- Job: both switches of a breaker's test circuit in one piece, 230 V and 0.49 A. One closes when the button is pressed, the other only while the breaker is on.
- Datum: axis of its plastic post, 3.1 mm in diameter; x up, y to the front, seen from the right. Axial room is 3.2 mm.
- Contact pins, 1.5 mm in diameter and 2.5 mm high: A at (9.0, -2.7), B at (6.9, -9.7).
- The button's rib bears at (3.6, 2.0) and moves 1.6 mm toward the rail. It must close a gap of at least 3 mm to pin A before its travel ends.
- At off, a 1.6 mm peg on the switch carrier stands at (4.1, -5.4) and must hold the spring at least 2.5 mm off pin B. At on it moves clear.
- Indoors; 10,000 switchings; 300,000 a year.

A hairpin with a coil round the post gives two sprung contacts in series without a joint between them. Phosphor bronze wire both springs and conducts: 0.49 A on 0.196 mm² is 2.5 A/mm².

- **First leg, 10.2 mm:** it stands 3.1 mm off pin A. The rib presses 3.6 mm from the post's axis and the pin lies about 9 mm out, so about 1.2 mm of button travel closes the gap. The last 0.4 mm presses the contact.
- **Last leg, 12.2 mm:** the carrier's peg holds it 2.7 mm off pin B at off. At on it drops 14° onto the pin and still reaches 0.7 mm past it.
- **Coil:** 2.4 turns of 0.5 mm wire, 3.5 mm inside, so 0.2 mm clear of the post all round. The rate is 110,000 x 0.5⁴/(64 x 4 x 2.4) = 11 Nmm per radian.
- **Preload:** 25° at off leaves 11° at on, about 0.2 N on pin B. Pressing the button raises that to about 0.5 N.

CAD program (build123d, mm):

```python
"""Test spring, drawn as fitted at off, with its 25° of preload wound in.

Free, it is wound 853° instead of 878°, and its legs stand 47° apart instead of 22°.
Z is the post's axis; a turn of +86° about it brings the drawing to the brief's x and y.
"""

from math import cos, radians, sin
from build123d import *

TEST_SPRING = (0.5, 2, 0.55, 878, 10.2, 12.2)


def polar(r, angle, about=(0, 0)):
    return about[0] + r * cos(radians(angle)), about[1] + r * sin(radians(angle))


def wire(path, diameter):
    with BuildPart() as part:
        with BuildSketch(Plane(path @ 0, z_dir=path % 0)):
            Circle(diameter / 2)
        sweep(path=path)
    return part.part


def torsion_spring(size, radius, pitch, wound, first, last):
    rise = pitch * wound / 360
    with BuildLine() as line:
        Line((radius, -first), (radius, 0))
        coil = Helix(pitch, rise, radius)
        Line(coil @ 1, (*polar(last, wound + 90, polar(radius, wound)), rise))
    return wire(line.wire(), size)


result = torsion_spring(*TEST_SPRING)
```
